- Joins a landing leg to the underside of a drone's horizontal arm.
- Arm: carbon tube, 40 mm outside, which must not be drilled for this joint.
- A matching cap lies on top of the tube. Its four 4.5 mm holes are 9 mm either side of the leg along the arm and 29 mm either side of the arm's axis; M4 screws come down through them.
- Leg: aluminium tube, 25 mm outside. Its axis crosses the arm's at a right angle; its end lies 32 mm below the arm's axis, and an M4 cross bolt passes 48 mm below it, parallel to the arm.
- Worst load: 706 N upward at the foot, about 100 mm to the side of the leg's axis.
- The leg comes off for transport damage.
- Quantity: 600 a year.

This is half a tube clamp with a socket on its back, and the 70 N m from an offset foot passes through both. I mill it from 6061 bar; at 600 a year a forging or casting tool isn't worth its price.

The clamp half is 32 mm long and stops 0.5 mm short of the tube's middle, so the screws close on the tube and not on the cap. Its ears are 7 mm thick and tapped M4 right through.

The boss is 30 mm across with a 25.1 mm seat, 30 mm deep. At the seat's floor its section modulus is about 1,350 mm³, so 70 N m gives 52 MPa. Spot faces 0.8 mm deep let the cross bolt's head and nut sit flat on the round boss.

Turning on the arm is resisted by friction alone. That needs a drop test.

The part in OpenSCAD (millimetres):

```openscad
// Leg socket. Drawn with its boss upward.

$fn = 96;
eps = 0.01;

SPLIT = 1;
SMALL_BLEND = 4.2;
LEAD_IN = 0.5;
CLEAR_4 = 4.5;
TUBE_D = 40;
SLEEVE_D = 47;
CLAMP_EAR_Y = 33.5;
CLAMP_EAR_Z = 7.5;
CLAMP_SCREW_Y = 29;
CLAMP_SCREW_D = 4;
LEG_CLAMP_W = 32;
LEG_CLAMP_X = [-9, 9];
LEG_D = 25;
LEG_BOSS_D = 30;
LEG_BOSS_Z = [30, 62];
LEG_SEAT_Z = 32;
LEG_BOLT_Z = 48;
LEG_SPOT = 0.8;
LEG_SPOT_D = 9;

// A disc with rectangular lugs [u0, u1, v0, v1] that run into it with a radius.
module ring_with_lugs(d, lugs, blend) {
    offset(r = -blend) offset(delta = blend) {
        circle(d = d);
        for (l = lugs)
            translate([l[0], l[2]]) square([l[1] - l[0], l[3] - l[2]]);
    }
}

// A seat with a lead-in chamfer at its mouth, sunk from z = 0.
module bore(d, depth) {
    translate([0, 0, -depth]) cylinder(d = d, h = depth + eps);
    translate([0, 0, -LEAD_IN])
        cylinder(d1 = d, d2 = d + 2 * (LEAD_IN + eps), h = LEAD_IN + eps);
}

// The half of a two-piece clamp that lies above the tube.
module half_clamp(width, lugs = []) {
    ears = [-CLAMP_EAR_Y, CLAMP_EAR_Y, -CLAMP_EAR_Z, CLAMP_EAR_Z];
    difference() {
        rotate([90, 0, 90])
            linear_extrude(width, center = true)
                ring_with_lugs(SLEEVE_D, concat([ears], lugs), SMALL_BLEND);
        translate([-width, -SLEEVE_D, -SLEEVE_D])
            cube([2 * width, 2 * SLEEVE_D, SLEEVE_D + SPLIT / 2]);
        rotate([0, 90, 0]) cylinder(d = TUBE_D, h = 2 * width, center = true);
    }
}

module leg_socket_holes() {
    // Clamp screws
    for (x = LEG_CLAMP_X, s = [1, -1])
        translate([x, s * CLAMP_SCREW_Y, SPLIT / 2 - eps])
            cylinder(d = CLAMP_SCREW_D, h = CLAMP_EAR_Z - SPLIT / 2 + 2 * eps);

    // Leg bolt, with a flat spot at each end
    translate([0, 0, LEG_BOLT_Z]) {
        for (s = [1, -1])
            rotate([0, s * 90, 0])
                translate([0, 0, LEG_BOSS_D / 2 - LEG_SPOT])
                    cylinder(d = LEG_SPOT_D, h = LEG_SPOT + eps);
        rotate([0, 90, 0])
            cylinder(d = CLEAR_4, h = LEG_BOSS_D + 2 * eps, center = true);
    }
}

difference() {
    union() {
        half_clamp(LEG_CLAMP_W, [[-LEG_CLAMP_W / 2, LEG_CLAMP_W / 2, 0, LEG_BOSS_Z[0]]]);
        translate([0, 0, LEG_BOSS_Z[0] - eps])
            cylinder(d = LEG_BOSS_D, h = LEG_BOSS_Z[1] - LEG_BOSS_Z[0] + eps);
    }
    translate([0, 0, LEG_BOSS_Z[1]]) bore(LEG_D + 0.1, LEG_BOSS_Z[1] - LEG_SEAT_Z);
    leg_socket_holes();
}
```
